- Turns 29° with the line pole's carrier and swings the neutral contact arm of a 40 A, 230 V breaker. The arm meets its contact after 15°; the other 14° compress the contact spring. 300,000 a year.
- Datum: shaft axis. X and Y turn with the part; Z runs from the breaker's mid-plane.
- Drive: the line carrier's spigot, 5.6 mm round and 4 mm over flats parallel to X at Z -0.9, with 0.6° draft, ending at Z 4.5.
- Shaft: 2 mm steel, common to both poles.
- Arm: live copper at Z 8.1 to 9.7, with a 4.1 mm bore. Its stop edge: X 3.5, Y -0.5 to 6.7.
- Contact spring: 3.6 mm outside, 7 mm fitted, along Y from X 6.5, Y -0.5. It gives 8.5 N, and 17 N at on.
- Test switch: at off, hold a 0.5 mm spring leg (Z 3.7) on a line through X 7.1, Y -0.4, falling at 46°.
- A hammer's 5.8 mm hub starts at Z 9.9, its plate at Z 11.1.
- The breaker's middle wall has its face at Z 0.7. The test spring's post on it ends at Z 5, under the web.

The carrier must turn with its partner, preload the arm and keep it off the common steel shaft. I mould it in glass-filled PBT V0, which insulates and stays stiff under the spring.

- **Drive:** at on the spring gives 17 N x 6.5 mm = 110 Nmm. A flatted socket carries this, about 0.03 mm tight on the flats so that the two poles keep step. Its round sides are free.
- **Sleeve:** 4 mm outside, it carries the arm with 0.1 mm of play and leaves about 0.9 mm of plastic round the shaft.
- **Spring pocket:** 4 mm wide for the 3.6 mm spring, with its floor at Y 6.5. Its side toward the shaft, at X 3.5, stops the arm, so the spring is already loaded when the contacts touch.
- **Test peg:** 1.6 mm thick and 6.5 mm from the shaft, it moves 3.2 mm in 29° and lifts the spring leg as the breaker opens.
- **Web:** 1.6 mm thick. Hub and peg rise from one face, sleeve and pocket from the other, so the mould parts there without slides.

The part in OpenSCAD (millimetres):

```openscad
// Neutral carrier.

$fn = 96;
eps = 0.01;

DRAFT = 0.6;
PLAY = 0.1;
POLE = 8.9;
MID = 0.7;
SHAFT = [8, 46.5];
BORE = 2.1;
SLEEVE_D = 4;
BOSS_D = 5.8;
CARRIER_HUB = 7.6;
OPEN = 20;
WEB_X = [5.2, 6.8];
ARM_T = 1.6;
ARM_SEAT = [6.5, -0.5];
ARM_STOP = 3.5;
ARM_TOP = 10.9;
CONTACT_SPRING = [0.55, 3.6, 6, 8.6, 7];
TEST_POST = [10.3, 53];
TEST_SPRING = [0.5, 2, 0.55, 878, 10.2, 12.2];
TEST_SPRING_AT = 86;
TEST_SPRING_X = 2.4;

function polar(r, angle, about = [0, 0]) = about + r * [cos(angle), sin(angle)];

// A point along the last leg of a torsion spring, or aside of it.
function leg(spring, start, centre, along, aside = 0) =
    let (angle = start + spring[3])
    polar(along, angle + 90, polar(spring[1] + aside, angle, centre));

function unit(v) = v / norm(v);

// The arc that rounds corner p, between a and b, of a counterclockwise outline.
function arc(a, p, b, r, steps = 24) =
    let (
        u = unit(a - p),
        v = unit(b - p),
        half = acos(u * v) / 2,
        centre = p + unit(u + v) * r / sin(half),
        start = atan2(u[0], -u[1])
    )
    [for (i = [0 : steps]) polar(r, start + (180 - 2 * half) * i / steps, centre)];

function xy(c) = [c[0], c[1]];

// A convex polygon, counterclockwise; a third number rounds that corner.
module figure(corners) {
    n = len(corners);
    polygon([
        for (i = [0 : n - 1])
            let (c = corners[i])
            each (len(c) < 3
                ? [c]
                : arc(xy(corners[(i + n - 1) % n]), xy(c), xy(corners[(i + 1) % n]), c[2]))
    ]);
}

// Extrudes a convex outline that narrows by the draft; a negative draft widens it.
module drafted(z0, z1, draft = DRAFT) {
    hull() {
        translate([0, 0, z0])
            linear_extrude(eps) children();
        translate([0, 0, z1 - eps])
            linear_extrude(eps) offset(delta = -(z1 - z0) * tan(draft)) children();
    }
}

// Hub, boss and sleeve, turned about the shaft.
module hub() {
    z0 = MID + 0.2;
    r = CARRIER_HUB / 2;
    boss_end = POLE - ARM_T / 2 - PLAY;
    sleeve_end = POLE + ARM_T / 2 + PLAY;
    rotate_extrude()
        polygon([
            [0, z0],
            [r - (WEB_X[0] - z0) * tan(DRAFT), z0],
            [r, WEB_X[0]],
            [r, WEB_X[1]],
            [BOSS_D / 2, WEB_X[1]],
            [BOSS_D / 2, boss_end],
            [SLEEVE_D / 2, boss_end],
            [SLEEVE_D / 2, sleeve_end],
            [0, sleeve_end]
        ]);
}

// The contact spring's pocket, whose side stops the arm.
module pocket() {
    a = ARM_SEAT[0];
    b = ARM_SEAT[1] + CONTACT_SPRING[4];
    difference() {
        drafted(WEB_X[1] - eps, ARM_TOP)
            figure([[ARM_STOP, b - 2.5], [a + 3, b - 2.5], [a + 3, b + 1.2, 1.2], [ARM_STOP, b + 1.2]]);
        drafted(WEB_X[1] - 2 * eps, ARM_TOP + eps, -DRAFT)
            translate([a - 2, 0]) square([4, b]);
    }
}

// Web, hub and pocket.
module carrier() {
    translate([0, 0, WEB_X[0]])
        linear_extrude(WEB_X[1] - WEB_X[0])
            figure([[0, -2.2], [7.2, -2.2, 0.8], [9.6, 3.5], [9.6, 7.8, 1.2], [2.5, 7.8], [-2, 2]]);
    hub();
    pocket();
}

module spigot(diameter = 5.6, flats = 4) {
    intersection() {
        circle(d = diameter);
        square([8, flats], center = true);
    }
}

module lifter() {
    z0 = TEST_SPRING_X + 0.5;
    rotate(-OPEN)
        translate(leg(TEST_SPRING, TEST_SPRING_AT, TEST_POST, 6, 1.05) - SHAFT)
            translate([0, 0, z0])
                cylinder(d = 1.6, h = WEB_X[0] - z0 + eps);
}

difference() {
    carrier();
    drafted(MID + 0.2 - eps, 4.7) spigot(5.75, 3.93);  // tight on both flats
    translate([0, 0, 4.7 - eps])
        cylinder(r1 = (BORE + 0.1) / 2, r2 = (BORE + 0.1) / 2 - 5.3 * tan(DRAFT), h = 5.3 + eps);
}
lifter();  // opens the test circuit
```
